- Closes the front of an actuator's housing, guides its sliding rod and carries the rod's seal against dust and splashes. The rod brings only friction, no side load.
- Rod: anodised aluminium, 20 mm across, 7 mm/s. Seal: O-ring 20 x 1.5.
- Places count from the housing's front end. A gasket of soft foam there, 1.5 mm thick when free, is 1 mm thick when fitted.
- Housing: 1.6 mm wall, round back of 15 mm outside radius, two sides leaning in by 16 degrees, and a flat 20.5 mm from the axis. Inside, two pairs of ribs run along the sides to the end: keys 9 to 11 mm from the axis toward the flat, which leave 19.8 mm between them, and lips for the switch carrier at 16.3 to 17.4 mm, which leave 14.6 mm.
- The flat has one countersunk hole for an M4 screw, 6 mm behind the end.
- A switch carrier lies along the flat inside and ends 11 mm behind the end. It needs a stop there.
- The customer's fork reaches back to 10 mm in front of the end.
- 50,000 a year.

Acetal slides well on anodised aluminium, so one moulding can be both cap and bearing. The rod's bore is 20.2 mm and 19.6 mm long, most of it in a sleeve that reaches into the housing. Five thin ribs centre the sleeve there without thick sections. The front stands 9 mm ahead of the housing, clear of the fork.

The O-ring groove is 22.5 mm across, which squeezes the 1.5 mm cord by 0.25. Moulding it would take a collapsing core, so bore and groove are turned together afterwards, which also keeps them on one axis. The mould must still core the bore, to about 19.4 mm: that leaves 0.4 a side to turn, and no solid slug of 24 mm with voids in it. The model of the moulding doesn't show this core. The face is 2.2 mm thick and grows to 3.6 round the seal to make room for the groove.

One screw is enough, because only the rod's friction and the soft gasket push the cap off. A solid boss for its thread would sink, so a slot takes a steel M4 nut. The pad round that slot lies against the housing's flat and also stops the switch carrier.

The model, in build123d:

```python
"""Front cap. Its seal groove is turned instead of moulded on a collapsing core"""

from math import cos, radians, sin, tan
from build123d import *

STROKE = 200
LEAD_IN = 0.4  # chamfer at the bore's rear mouth
SLIP = 0.2  # a side, inside the housing; the ribs take up half of it, which leaves them 0.1
DRAFT_OUT = 1
PAD_IN = 8.5
PAD_STOCK = 0.5  # taken off the drafted pad in the model, so that its face is parallel to the rod
HOUSING_R, HOUSING_FLAT, HOUSING_LEAN, HOUSING_CORNER = 15, 20.5, 16, 1
HOUSING_WALL = 1.6
SEAL_FITTED = 1
HOUSING_END = STROKE + 51
FRONT_SCREW_Z = HOUSING_END - 6
FRONT_SCREW_L = 8
CLOSE_FIT = 4.2  # hole for the M4 screw that keeps the gasket squeezed
CAP_Z = HOUSING_END + SEAL_FITTED
CAP_L = 9 - SEAL_FITTED
CAP_EDGE = 0.8
CAP_SPIGOT_L, CAP_SLEEVE_D, CAP_BORE = 11.6, 24, 20.2
CAP_FACE_T, CAP_RING_T, CAP_RING_D = 2.2, 3.6, 27.2  # the face is thicker round the seal
CAP_RIBS, CAP_RIB_W = (70, 125, 180, 235, 290), 2.4  # centre the sleeve in the housing
CAP_PAD_W, CAP_SLOT_X, CAP_SLOT_W, CAP_CORE_W = 10.4, (12.8, 17.2), 7.3, 4.6  # slot for the screw's nut
CAP_NUT_SEAT = 2.9
ORING_GROOVE_D = 22.5
ORING_GROOVE_W = 2
ORING_Z = 6


def polar(radius, angle, about=(0, 0)):
    return (about[0] + radius * cos(radians(angle)), about[1] + radius * sin(radians(angle)))


def taper(length, angle):
    return abs(length) * tan(radians(angle))


SPIGOT_R = HOUSING_R - HOUSING_WALL - SLIP
PAD_OUT = HOUSING_FLAT - HOUSING_WALL
UP = (Align.CENTER, Align.CENTER, Align.MIN)
DOWN = (Align.CENTER, Align.CENTER, Align.MAX)


def facing_rear(z):
    return Plane((0, 0, z), x_dir=(1, 0, 0), z_dir=(0, 0, -1))


def post(at, d, z0, z1, draft=0, mode=Mode.ADD):
    """A round boss or core: d across at z0, narrowing by the draft toward z1."""
    with Locations(Plane((*at, z0), x_dir=(1, 0, 0), z_dir=(0, 0, z1 - z0))):
        if draft:
            Cone(d / 2, d / 2 - taper(z1 - z0, draft), abs(z1 - z0), align=UP, mode=mode)
        else:
            Cylinder(d / 2, abs(z1 - z0), align=UP, mode=mode)


def bore(at, d, z0, z1, lead_in=0, draft=0):
    """A hole from its mouth at z0 to z1."""
    post(at, d, z0, z1, draft, Mode.SUBTRACT)
    if lead_in:
        post(at, d + 2 * lead_in, z0, z0 + (lead_in if z1 > z0 else -lead_in), 45, Mode.SUBTRACT)


def housing_outline(grow=0, flat=None, corner=HOUSING_CORNER):
    """Round back, two leaning sides and the flat."""
    r, x = HOUSING_R + grow, flat or HOUSING_FLAT + grow
    tx, ty = polar(r, 90 - HOUSING_LEAN)
    y = ty - taper(x - tx, HOUSING_LEAN)
    with BuildSketch() as outline:
        with BuildLine():
            Polyline((tx, -ty), (x, -y), (x, y), (tx, ty))
            ThreePointArc((tx, ty), (-r, 0), (tx, -ty))
        make_face()
        fillet(outline.vertices().group_by(Axis.X)[-1], corner)
    return outline.sketch


def rounded_box(width, height, radius, at=(0, 0), angle=0):
    with BuildSketch() as outline:
        with Locations(at):
            RectangleRounded(width, height, radius, rotation=angle)
    return outline.sketch


def screw_pad_outline(width):
    """Pad behind the housing's flat, before its face is squared."""
    return rounded_box(PAD_OUT + PAD_STOCK - PAD_IN, width, 1, ((PAD_OUT + PAD_STOCK + PAD_IN) / 2, 0))


def square_pad(width, length, align):
    with Locations((PAD_OUT + PAD_STOCK, 0, 0)):
        Box(2 * PAD_STOCK, width + 1, length, align=align, mode=Mode.SUBTRACT)


def ribs_outline(angles, width, radius):
    with BuildSketch() as ribs:
        for angle in angles:
            with Locations(polar(radius / 2, angle)):
                Rectangle(radius, width, rotation=angle)
    return ribs.sketch


def front_cap_moulding():
    """The moulding, drawn without the core for the rod's bore; z = 0 is its shoulder, 1 mm in front of the housing's end."""
    screw_z = FRONT_SCREW_Z - CAP_Z
    with BuildSketch() as spigot:  # guide sleeve, ribs and screw pad
        add(ribs_outline(CAP_RIBS, CAP_RIB_W, HOUSING_R))
        Circle(SPIGOT_R + SLIP / 2, mode=Mode.INTERSECT)
        Circle(CAP_SLEEVE_D / 2)
        add(screw_pad_outline(CAP_PAD_W))
    with BuildSketch() as pockets:
        add(housing_outline(-HOUSING_WALL))
        add(ribs_outline(CAP_RIBS, CAP_RIB_W, HOUSING_R), mode=Mode.SUBTRACT)
        add(ribs_outline([0], CAP_PAD_W, HOUSING_FLAT), mode=Mode.SUBTRACT)
        Circle(CAP_SLEEVE_D / 2, mode=Mode.SUBTRACT)
    with BuildPart() as room:
        extrude(pockets.sketch, CAP_L - CAP_FACE_T, taper=DRAFT_OUT)
        post((0, 0), CAP_RING_D, CAP_L, CAP_L - CAP_RING_T, DRAFT_OUT, Mode.SUBTRACT)
    with BuildPart() as cap:
        extrude(housing_outline(), CAP_L, taper=DRAFT_OUT)
        fillet(cap.edges().group_by(Axis.Z)[-1], CAP_EDGE)
        add(room.part, mode=Mode.SUBTRACT)
        extrude(facing_rear(0) * spigot.sketch, CAP_SPIGOT_L, taper=DRAFT_OUT)
        square_pad(CAP_PAD_W, CAP_SPIGOT_L, DOWN)  # the slide forms this face without draft
        # The nut's slot, which goes on narrower to core the collar
        for width, end in ((CAP_SLOT_W, screw_z + CAP_NUT_SEAT), (CAP_CORE_W, CAP_L - CAP_FACE_T)):
            slot = rounded_box(CAP_SLOT_X[1] - CAP_SLOT_X[0], width, 0.4, (sum(CAP_SLOT_X) / 2, 0))
            extrude(Plane.XY.offset(-CAP_SPIGOT_L) * slot, CAP_SPIGOT_L + end, taper=0.6 * DRAFT_OUT, mode=Mode.SUBTRACT)
        with Locations(Plane.YZ.offset(HOUSING_FLAT) * Pos(0, screw_z)):
            Cylinder(CLOSE_FIT / 2, FRONT_SCREW_L + 0.6, align=DOWN, mode=Mode.SUBTRACT)
    return cap.part


with BuildPart() as cap:
    add(front_cap_moulding())
    bore((0, 0), CAP_BORE, -CAP_SPIGOT_L, CAP_L, LEAD_IN)
    bore((0, 0), ORING_GROOVE_D, ORING_Z - ORING_GROOVE_W / 2, ORING_Z + ORING_GROOVE_W / 2)

result = cap.part
```
